Behind a motor's twelve coils run the leads that join them. This part keeps those leads off the coil heads and holds what plugs into them.

Positions are from the shaft axis; angles are seen from the shaft end.
- It rests on the tops of twelve upright fences, there at 57.9 to 59.3 mm radius and each 19.3 mm wide, one every 30 degrees from 0.
- Each coil sends up two 1.12 mm wires: at 57.1 mm radius, 6.2 degrees before its fence's middle, and at 49.5 mm, 12 degrees after.
- Two sockets stand on it at 43.5 mm radius: 19 x 8 mm at 207 degrees and 10 x 6 mm at 27 degrees, each with two 3 mm pegs, 15 and 6 mm apart.
- Thermal switches, 8 mm wide in their sleeves, must be pressed on the coils at 42.5 mm radius, at 90, 150 and 300 degrees. Their upper faces lie level with the fences' tops.
- A bearing boss 70 mm across fills the middle.

Up to 145 °C, varnished in place.

Live joints and heat call for an insulator that stays stiff at 145 °C, so I mould it in PPS with 40% glass. The many holes then cost nothing extra.

The body is a flat ring, 120 mm outside, 94 mm inside and 2 mm thick. Its rim rests on the fences and its bore stays well clear of the bearing boss. Pads grow inward only where something needs them: two under the sockets, with 3.1 mm holes for their pegs, and three tabs that bear on the thermal switches. Fitting the ring should thus clamp the switches on the coils with no part of their own, but as drawn it can't be relied on to: the tabs are flat and the switches' faces level with the fences' tops, so on a coil head wound slightly low a switch lies loose. The tabs must lose 1 mm of thickness underneath, and each switch needs a strip of 2 mm aramid felt on top, which the tab squeezes to about 1 mm. The ring is then tied down until the varnish sets.

Twenty-four holes of 2 mm let the coil ends through, each in its place, so the joints can be made above the ring. Four lugs, 4 mm high and 10.4 mm wide, drop between neighbouring fences; they centre the ring and set its angle until the varnish holds it.

CAD program (FreeCAD, mm):

```python
"""Connection ring. Lies on the rear insulator's outer fences (z = 0). z points down to the coils and on to the shaft end, so the ring's upper face is at z = -2. It keeps the jumpers off the coil heads, carries both sockets, and holds each thermal switch on its coil with a tab."""

import math

import FreeCAD as App
import Part
from FreeCAD import Vector

SLOTS = 12
SLOT_BOTTOM = 57.7
SADDLE_R, INSULATOR_WALL = 5.6, 1.6
WIRE_D, WIRE_PITCH = 1.12, 1.2  # winding wire of IEC 60317: copper, and over the enamel
LAYER_TURNS, LAYER_PITCH = (17, 15, 14, 10, 7), 1.04
FIRST_TURN = SLOT_BOTTOM - 0.9
SWITCH_L = 16
SWITCH_W = 7
SWITCH_R = 42.5
CARRIER_OUT, CARRIER_IN, CARRIER_T, TAIL_HOLE = 120, 94, 2, 2
SOCKET_R = 43.5
SOCKET_PEG = 3
WINDING_SOCKET, THERMAL_SOCKET = (207, 19, 8), (27, 10, 6)  # angle, width, thickness

ORIGIN, Z = Vector(0, 0, 0), Vector(0, 0, 1)


def at_socket(size):
    """The place of a socket of the stator; its x points outward."""
    turn = App.Rotation(Z, size[0])
    return App.Placement(turn.multVec(Vector(SOCKET_R, 0, 0)), turn)


HALF_SLOT = 180 / SLOTS


def coil_turns():
    """Where each turn lies: along the tooth, beside it, and its layer. Layers run inward and outward in turn, each in the grooves of the last, and leave the start free."""
    turns = []
    for layer, count in enumerate(LAYER_TURNS):
        outermost = FIRST_TURN - WIRE_PITCH * ((layer > 0) + layer % 2 / 2)
        row = [(outermost - WIRE_PITCH * k, SADDLE_R + WIRE_D / 2 + layer * LAYER_PITCH, layer) for k in range(count)]
        turns += row[::-1] if layer % 2 else row
    return turns


def socket_pegs(size):
    return [(0, side * (size[1] / 2 - SOCKET_PEG / 2 - 0.5)) for side in (-1, 1)]


FIRST_TOOTH = 180
SWITCH_TEETH = (9, 11, 4)
SWITCH_ANGLES = [(FIRST_TOOTH + 2 * HALF_SLOT * k) % 360 for k in SWITCH_TEETH]


def rounded_rectangle(x, length, width, radius, z=0):
    """Wire that starts at x and lies evenly about the x axis."""
    low, high, side = x + radius, x + length - radius, width / 2 - radius
    centres = [(high, side), (low, side), (low, -side), (high, -side)]
    arcs = [Part.makeCircle(radius, Vector(cx, cy, z), Z, 90 * i, 90 * i + 90) for i, (cx, cy) in enumerate(centres)]
    edges = []
    for arc, following in zip(arcs, arcs[1:] + arcs[:1]):
        start, end = arc.valueAt(arc.LastParameter), following.valueAt(following.FirstParameter)
        edges += [arc, Part.makeLine(start, end)]
    return Part.Wire(edges)


def plate(wire):
    return Part.Face(wire).extrude(Vector(0, 0, -CARRIER_T))


def hole(diameter, x, y):
    return Part.makeCylinder(diameter / 2, CARRIER_T + 2, Vector(x, y, -CARRIER_T - 1))


ring = Part.makeCylinder(CARRIER_OUT / 2, CARRIER_T, Vector(0, 0, -CARRIER_T))
ring = ring.cut(hole(CARRIER_IN, 0, 0))

tabs, holes = [], []
for size in (WINDING_SOCKET, THERMAL_SOCKET):
    place = at_socket(size).toMatrix()
    tabs.append(plate(rounded_rectangle(-size[2] / 2, size[2] + 5, size[1] + 4, 2)).transformed(place))
    holes += [hole(SOCKET_PEG + 0.1, x, y).transformed(place) for x, y in socket_pegs(size)]

switch_tab = plate(rounded_rectangle(SWITCH_R - SWITCH_W / 2, SWITCH_W + 4, SWITCH_L - 4, 2))
tabs += [switch_tab.rotated(ORIGIN, Z, angle) for angle in SWITCH_ANGLES]

turns = coil_turns()
for x, y in ((turns[0][0], -turns[0][1]), turns[-1][:2]):
    tail_hole = hole(TAIL_HOLE, x, y)
    holes += [tail_hole.rotated(ORIGIN, Z, 2 * HALF_SLOT * k) for k in range(SLOTS)]

ring = ring.multiFuse(tabs).removeSplitter().cut(Part.makeCompound(holes))

# four lugs between the fences centre and clock it
lug_x, lug_h = CARRIER_OUT / 2 - 1.4 - INSULATOR_WALL / 2, 4
draft = lug_h * math.tan(math.radians(2))
lug = Part.makeLoft([
    rounded_rectangle(lug_x, INSULATOR_WALL, 10.4, 0.5),
    rounded_rectangle(lug_x + draft, INSULATOR_WALL - 2 * draft, 10.4 - 2 * draft, 0.5 - draft, lug_h),
], True, True)
lugs = [lug.rotated(ORIGIN, Z, HALF_SLOT + 90 * k) for k in range(4)]

result = ring.multiFuse(lugs).removeSplitter()
Part.show(result)
```
